- One of two equal cheeks that hold the top pin of a treadmill's incline actuator. Datum: the pin's axis.
- The pin is a 12 mm shoulder screw. The cheeks stand 32 mm apart, and the actuator's eye lies between them.
- Below is a steel plate, its top 158.7 mm under the pin. It ends 26.9 mm ahead of the pin, against a steel cross tube.
- That tube is 38.1 mm deep fore and aft and 76.2 mm high, with 10 mm corners. Its top is 123.8 mm under the pin.
- The actuator runs rearward and down, at 38 to 46 degrees. From 30 mm along its axis its gearbox is wider than the gap, and reaches 30 mm to each side of that axis.
- Worst thrust: 12 kN on the pair, forward and up at 38 degrees.
- 6,000 a year.

The thrust tries to tip the cheek forward, so I hold it on the tube as well as on the plate. The cheek stands on the plate, steps over the tube and sends a 65 mm prong down its front face. It can then be welded to the tube's rear, top and front. The fork has 0.4 mm of play, and its 9 mm corners clear the tube's.

It is laser cut from 6.35 mm S235, which gives this shape in one operation. The rear edge is cut back under the eye, because the gearbox swings there; about 9 mm remain between them. That leaves a neck 50 mm wide. Each cheek takes 6 kN, which bends the neck with about 330 N m: some 125 MPa, or 135 MPa with the direct pull. Below it the plate widens to about 110 mm at the tube.

The pin hole is 12.3 mm, so that one screw passes through both cheeks after welding.

The part in CadQuery (millimetres):

```python
"""Actuator tower."""

import cadquery as cq

PLATE_T = 6.35
ROLL_Z = 220
SHAFT_END_D = 24.8
RAIL = (50.8, 88.9, 4, 8)
RAIL_X = (85, 2160)
RAIL_TOP = ROLL_Z - SHAFT_END_D / 2
RAIL_Z = RAIL_TOP - RAIL[1] / 2
CROSS = (76.2, 38.1, 3, 6)
FRONT_CROSS = (*CROSS[:2], 5, 10)  # it takes the actuator's thrust in bending and torsion
PLATE_X, PLATE_Z = (1832, RAIL_X[1] - CROSS[1]), 160
PLATE_TOP = PLATE_Z + PLATE_T
TOP_PIN = (2095, 325)
PIN_HOLE = 12.3

TOWER_FOOT = (PLATE_X[1] - TOP_PIN[0], PLATE_TOP - TOP_PIN[1])
TOWER_STEP = RAIL_Z + CROSS[0] / 2 - TOP_PIN[1]
FORK_X, FORK_L, FORK_W, FORK_R = TOWER_FOOT[0] + CROSS[1] + 0.4, 65, 16, FRONT_CROSS[3] - 1  # the tower straddles the front cross member
# corners (x, y) or (x, y, radius)
TOWER = [(-50, TOWER_FOOT[1]), TOWER_FOOT, (TOWER_FOOT[0], TOWER_STEP, FORK_R), (FORK_X, TOWER_STEP, FORK_R), (FORK_X, TOWER_STEP - FORK_L),
         (FORK_X + FORK_W / 2, TOWER_STEP - FORK_L), (FORK_X + FORK_W, TOWER_STEP, 40), (60, -40, 40), (22, 16, 20), (-16, 16, 15), (-16, -10, 15),
         (14, -42, 20)]

tower = cq.Workplane("XY").polyline([c[:2] for c in TOWER]).close().extrude(PLATE_T)
for x, y, r in (c for c in TOWER if len(c) == 3):
    tower = tower.edges(cq.selectors.NearestToPointSelector((x, y, PLATE_T / 2))).fillet(r)

result = tower.cut(cq.Workplane("XY").circle(PIN_HOLE / 2).extrude(PLATE_T))
```
